This part is the left pivot of a rotary table's tilting head.

1. It joins the end face of an iron barrel, 212 mm across. The barrel has a 44 mm centring bore 7 deep, six M12 tapped holes on a 35 mm radius, and two 10 mm dowel holes opposite each other on a 75 mm radius, each at an angle midway between two of the tapped holes.
2. It turns in a 100 H7 bore in an iron cheek 38 mm thick, whose inner face stands 15 mm from the barrel. It also locates the head sideways, with about 0.1 mm of play.
3. Clamp jaws grip it inside the cheek.
4. A cover disc goes on its outer end with three M8 screws on a 40 mm radius and centres in a 30 mm bore. The disc must turn 0.3 mm clear of the cheek.
5. Radial load 3.6 kN; locking torque 550 N·m.
6. Nothing may pass radius 112. Forty are needed a year.

Flange and journal are one piece of C45, turned from a sawn slice, with the journal ground to 99.96 mm for 0.04 of running play.

The flange is 14.9 thick, which fills the 15 mm gap to the cheek less 0.1 of side play. Its 108 radius stays inside the 112 limit. A 43.98 mm spigot centres it in the barrel.

Six M12 screws go in from the outer end, with heads sunk in the journal, so nothing stands out where the jaws grip. They clamp 38 mm of steel. At about 40 kN each, friction alone holds 6 × 40 × 0.15 × 0.035 = 1.26 kN·m, over twice the locking torque; the dowels fix the angle.

The journal ends 53.3 from the barrel, which is 0.3 beyond the cheek, so the disc can't rub. The disc's three tapped holes lie between the screw heads, with 6 mm of steel left. An undercut at the flange lets the grinding wheel run out.

The model, in CadQuery:

```python
"""Left trunnion."""

import math
import cadquery as cq

RUN = 0.04  # running play, off the shaft
SNUG = 0.02  # locating play, off the shaft
COARSE = {4: 0.7, 5: 0.8, 6: 1, 8: 1.25, 10: 1.5, 12: 1.75, 16: 2}
CLEAR = {5: 5.5, 6: 6.6, 8: 9, 10: 11, 12: 13.5}
COUNTERBORE = {5: 9.5, 6: 11, 8: 14, 10: 18, 12: 20}
TAP_DEPTH = {5: 11, 6: 13, 8: 17, 10: 20, 12: 22}  # blind holes
UNDERCUT_W = 2.5
UNDERCUT_DEPTH = 0.6
UNDERCUT_R = 0.5
CHEEK_X = 222
LEFT_CHEEK_T = 38
DOWEL_D = 10
BARREL_X = 207
FLANGE_R = 108
FLANGE_PLAY = 0.1  # at each cheek
FLANGE_T = CHEEK_X - BARREL_X - FLANGE_PLAY
JOURNAL_D, TRUNNION_BORE, TRUNNION_SPIGOT_D, TRUNNION_SPIGOT_L = 100, 30, 44, 6
TRUNNION_SCREW_R = 35
TRUNNION_GRIP = 38
TRUNNION_DOWEL_R = 75
SCALE_GAP = 0.3
SCALE_SCREW_R = 40


def core_size(d):
    return round(d - COARSE[d], 1)


def undercut(d, shoulder):
    """Run-out for the grinding wheel, above a shoulder."""
    floor, over, ramp = d / 2 - UNDERCUT_DEPTH, d / 2 + UNDERCUT_DEPTH, UNDERCUT_DEPTH / math.tan(math.radians(20))
    return (
        cq.Workplane("XZ")
        .moveTo(over, shoulder)
        .lineTo(floor + UNDERCUT_R, shoulder)
        .tangentArcPoint((floor, shoulder + UNDERCUT_R), relative=False)
        .lineTo(floor, shoulder + UNDERCUT_W - ramp)
        .lineTo(over, shoulder + UNDERCUT_W + ramp)
        .close()
        .revolve(360, (0, 0), (0, 1))
    )


def trunnion(length):
    """Flange and journal; z runs outward from the barrel's end."""
    end, r = CHEEK_X - BARREL_X + length, (JOURNAL_D - RUN) / 2
    spigot = (TRUNNION_SPIGOT_D - SNUG) / 2
    bore, edge = TRUNNION_BORE / 2, 0.5
    body = (
        cq.Workplane("XZ")
        .polyline([
            (bore, edge - TRUNNION_SPIGOT_L), (bore + edge, -TRUNNION_SPIGOT_L),
            (spigot - 1, -TRUNNION_SPIGOT_L), (spigot, 1 - TRUNNION_SPIGOT_L), (spigot, 0),
            (FLANGE_R - 0.5, 0), (FLANGE_R, 0.5), (FLANGE_R, FLANGE_T - 0.5), (FLANGE_R - 0.5, FLANGE_T),
            (r, FLANGE_T), (r, end - 1), (r - 1, end),
            (bore + edge, end), (bore, end - edge),
        ])
        .close()
        .revolve(360, (0, 0), (0, 1))
        .cut(undercut(JOURNAL_D, FLANGE_T))
    )

    # Cap screws, and blind tapped holes whose core runs three pitches on
    body = (
        body.copyWorkplane(cq.Workplane("XY", origin=(0, 0, end)))
        .polarArray(TRUNNION_SCREW_R, 0, 360, 6)
        .cboreHole(CLEAR[12], COUNTERBORE[12], end - TRUNNION_GRIP)
        .polarArray(SCALE_SCREW_R, 90, 360, 3)
        .hole(8, TAP_DEPTH[8])
        .polarArray(SCALE_SCREW_R, 90, 360, 3)
        .hole(core_size(8), TAP_DEPTH[8] + 3 * COARSE[8])
    )

    # Dowel holes through the flange
    return (
        body.copyWorkplane(cq.Workplane("XY", origin=(0, 0, FLANGE_T)))
        .polarArray(TRUNNION_DOWEL_R, 30, 360, 2)
        .hole(DOWEL_D)
    )


result = trunnion(LEFT_CHEEK_T + SCALE_GAP)
```
